- Ties the left side frame of a delivery robot's rack to the cross bar between the frames.
- Datum: the face of the rivet nuts in the frame's post, level with the bar's middle; x rearward, y toward the bar, z up.
- The post has M4 threads at x 0, z 8 and z -22. These screws go in on the bench; their heads are 2.2 mm high.
- The bar's end is at y 4.5, and it reaches from z -15 to 15.
- A nut in the bar's rear face has its seat at x 10.5 and its M4 thread at y 19, z 0. It is screwed from behind.
- Post and bar belong to separate weldments, whose heights may differ by 2 mm.
- A tray ends at x -12.
- It passes on about 120 N, forward or back, when a guest pushes the robot's head. 300 a year.

The two joints face different ways, one across the robot and one rearward, so the lug is an angle. It is folded from 2 mm sheet steel. The next stock thickness, 2.5 mm, isn't possible on the post: between nut face and bar end lie 4.5 mm, and the screw head needs 2.2 of them.

The leg on the post takes two screws, so it can't turn. The upper one sits opposite the bar's end and is out of reach once the bar is there, which is why both go in first. A tail, 14 mm wide, runs down past the bar to the lower one.

The other leg lies on the nut behind the bar. Its hole is an upright slot, 9 x 5 mm, so the M4 screw can sit up to 2.5 mm high or low and takes up the weldments' 2 mm. The front edge stops at x -9, 3 mm from the tray. The lug is powder coated.

The part in FreeCAD (millimetres):

```python
"""Left cross bar lug. It is screwed to the post on the bench, and to the cross bar from behind; origin on the post's nuts, level with the bar's middle."""

import math

import FreeCAD as App
import Part
from FreeCAD import Vector

WIDTH = 359
HALF = WIDTH / 2
BRACKET_T = 2
TUBE_H = 30
TUBE_W = 20
TUBE_R = 2
NUT_HEAD = 0.5  # a rivet nut stands so far off its tube
INSIDE = HALF - TUBE_W - NUT_HEAD
LUG_DROPS, LUG_EDGE, LUG_LEG, LUG_Y, LUG_SLOT = (37, 7), 7, 30, 140, 9  # below the cross bar's top
WIDE = {4: 5, 5: 6.5, 6: 7.5}  # where the pattern spans welds or folds


def folded(start, heel, leg, thickness, z):
    """The section of an angle of bent sheet, at height z; the inner radius is the thickness."""
    inner, outer = thickness, 2 * thickness
    x, y = heel - outer, outer  # the bend's centre

    def bend(radius):
        d = radius * math.sqrt(0.5)
        return Part.Arc(Vector(x, y - radius, z), Vector(x + d, y - d, z), Vector(x + radius, y, z)).toShape()

    return Part.Face(Part.Wire([
        Part.makeLine(Vector(start, 0, z), Vector(x, 0, z)),
        bend(outer),
        Part.makeLine(Vector(heel, y, z), Vector(heel, leg, z)),
        Part.makeLine(Vector(heel, leg, z), Vector(heel - thickness, leg, z)),
        Part.makeLine(Vector(heel - thickness, leg, z), Vector(heel - thickness, y, z)),
        bend(inner),
        Part.makeLine(Vector(x, thickness, z), Vector(start, thickness, z)),
        Part.makeLine(Vector(start, thickness, z), Vector(start, 0, z)),
    ]))


heel, low = TUBE_W / 2 + NUT_HEAD + BRACKET_T, TUBE_H / 2 - LUG_DROPS[0] - LUG_EDGE
half_h = TUBE_H / 2 - 1
lug = folded(1 - TUBE_W / 2, heel, LUG_LEG, BRACKET_T, -half_h).extrude(Vector(0, 0, 2 * half_h))

# the tail for the lower screw
tail = Part.makeBox(2 * LUG_EDGE, BRACKET_T, -low, Vector(-LUG_EDGE, 0, low))
corners = [e for e in tail.Edges
           if abs(e.CenterOfMass.z - low) < 1e-6 and abs(abs(e.CenterOfMass.x) - LUG_EDGE) < 1e-6]
tail = tail.makeFillet(TUBE_R, corners)
lug = lug.fuse(tail).removeSplitter()

for drop in LUG_DROPS:
    lug = lug.cut(Part.makeCylinder(WIDE[4] / 2, BRACKET_T, Vector(0, 0, TUBE_H / 2 - drop), Vector(0, 1, 0)))

# the slot takes up the weldments' heights
x, y, r = heel - BRACKET_T, INSIDE - LUG_Y, WIDE[4] / 2
h = LUG_SLOT / 2 - r
slot = Part.Face(Part.Wire([
    Part.makeLine(Vector(x, y + r, -h), Vector(x, y + r, h)),
    Part.Arc(Vector(x, y + r, h), Vector(x, y, h + r), Vector(x, y - r, h)).toShape(),
    Part.makeLine(Vector(x, y - r, h), Vector(x, y - r, -h)),
    Part.Arc(Vector(x, y - r, -h), Vector(x, y, -h - r), Vector(x, y + r, -h)).toShape(),
]))
lug = lug.cut(slot.extrude(Vector(BRACKET_T, 0, 0)))

result = lug
Part.show(result)
```
